We need the top plate that ties together the three arms of a small floor-scrubbing robot and carries its circuit boards. Three a year.

Datum: the robot's centre, with arm lines at 0, 120 and 240°.
- Each arm brings two upright plates, 5 mm thick, their middles 13.5 mm either side of the arm line. Their top edges support you from 34 to 56 mm out, measured from the centre along the arm line.
- Each plate has a tab 5 mm long and 2 mm high, its middle 45 mm out, and M2.5 threads 39 and 51 mm out, measured the same way. The tabs must place the arms.
- Three M2.5 board spacers, 7 mm across, stand on the arm lines at radius 36.

A person may lean on it with 200 N. Leads rise from below between the arms. Stay within radius 62, because moving yokes lie beyond. Floor water may splash it.

The tabs are 2 mm high, so a 2 mm sheet leaves them flush. Is that strong enough? A hand on an arm's end loads the 22 mm gap between two upright plates: 200 × 22/4 = 1,100 N mm on the 17.5 mm of width left beside a spacer's hole, or some 94 MPa. 5052-H32 bears that and resists splashes.

Everything lies in one plane, so laser cutting makes the whole part, and three a year need no tooling. Six slots of 5.25 mm square take the tabs with 0.25 mm of play and locate the arms without a jig. Twelve 2.9 mm holes take the arm screws, and three more take the board spacers.

The outline has three blunt arms, 34 mm wide at their ends and 55 mm from the centre. This keeps metal around the outer screws. The sides between them curve in to radius 33, which lets the leads come up.

The model, in build123d:

```python
"""Deck."""

from math import cos, radians, sin, tan
from typing import NamedTuple
from build123d import *

ARM_ANGLES = (0, 120, 240)
M2_5, M3, M4 = 2.5, 3, 4
PITCH = {M2_5: 0.45, M3: 0.5, M4: 0.7}
CLEAR = {M2_5: 2.9, M3: 3.4, M4: 4.5}
DRILL_POINT, REAM_STOCK = 118, 0.2
FORK_W = 22
BODY_T = 5
DECK_T = 2
DECK_R = 55
DECK_WAIST = 33
DECK_END_W = 34
DECK_SCREW_R = (39, 51)
DECK_TAB_R = 45
TAB_L = 5
TAB_PLAY = 0.25
BODY_MID = (FORK_W + BODY_T) / 2
SPACER_R = 36


def polar(radius, angle):
    return (radius * cos(radians(angle)), radius * sin(radians(angle)))


def step(point, length, angle):
    return tuple(a + b for a, b in zip(point, polar(length, angle)))


UP, DOWN = (0, 0, 1), (0, 0, -1)


class Bore(NamedTuple):
    """A drilled hole. kind: through, blind, tap (blind), tap through, ream, blind ream, or seat (milled, with a flat floor)."""
    at: tuple
    along: tuple
    d: float
    depth: float
    kind: str = "through"
    sink: float = 0

    @property
    def drill_d(self):
        return self.d - (PITCH[self.d] if "tap" in self.kind else REAM_STOCK if "ream" in self.kind else 0)

    @property
    def blind(self):
        return self.kind in ("blind", "tap", "blind ream")

    @property
    def drill_depth(self):
        return self.depth + (1.6 * PITCH[self.d] if self.kind == "tap" else 0.6 if self.kind == "blind ream" else 0)


def mouth(hole):
    """The seat of the screw that goes into a hole."""
    return Plane(hole.at, z_dir=-Vector(hole.along)).location


def drill(holes):
    """Cuts holes in the piece that is being built."""
    hanging = dict(align=(Align.CENTER, Align.CENTER, Align.MAX), mode=Mode.SUBTRACT)
    for shape in dict.fromkeys(hole[2:] for hole in holes):
        alike = [hole for hole in holes if hole[2:] == shape]
        hole, r = alike[0], alike[0].drill_d / 2
        with Locations(*map(mouth, alike)):
            Cylinder(hole.d / 2, hole.depth, **hanging)
            if hole.sink:
                Cone(hole.d / 2, hole.sink / 2, (hole.sink - hole.d) / 2, **hanging)
            if hole.blind:
                Cylinder(r, hole.drill_depth, **hanging)
                with Locations((0, 0, -hole.drill_depth)):
                    Cone(0, r, r / tan(radians(DRILL_POINT / 2)), **hanging)


def clearance(points, top, depth, size=M2_5):
    return [Bore((x, y, top), DOWN, CLEAR[size], depth) for x, y in points]


SIGNS = (-1, 1)


def round_body(radii):
    """The screws over both plates of each arm, at these distances from the centre along the arm line."""
    return [step(polar(r, angle), j * BODY_MID, angle + 90) for angle in ARM_ANGLES for r in radii for j in SIGNS]


DECK_HOLES = clearance(round_body(DECK_SCREW_R), DECK_T, DECK_T)
SPACER_HOLES = clearance([polar(SPACER_R, angle) for angle in ARM_ANGLES], DECK_T, DECK_T)


def three_arms(reach, waist, tab_r):
    """The deck's plan: three blunt arms with hollow sides, and a slot for each upright plate's tab."""
    tips = [[step(polar(reach, angle), j * DECK_END_W / 2, angle + 90) for j in SIGNS] for angle in ARM_ANGLES]
    with BuildSketch(mode=Mode.PRIVATE) as plan:
        with BuildLine():
            for k, angle in enumerate(ARM_ANGLES):
                Line(*tips[k])
                ThreePointArc(tips[k][1], polar(waist, angle + 60), tips[(k + 1) % 3][0])
        make_face()
        fillet(plan.vertices(), 1.5)
        with PolarLocations(tab_r, len(ARM_ANGLES)), GridLocations(0, 2 * BODY_MID, 1, 2):
            Rectangle(TAB_L + TAB_PLAY, BODY_T + TAB_PLAY, mode=Mode.SUBTRACT)
    return plan.sketch


with BuildPart() as deck:
    extrude(three_arms(DECK_R, DECK_WAIST, DECK_TAB_R), DECK_T, dir=UP)
    drill(DECK_HOLES + SPACER_HOLES)

result = deck.part
```
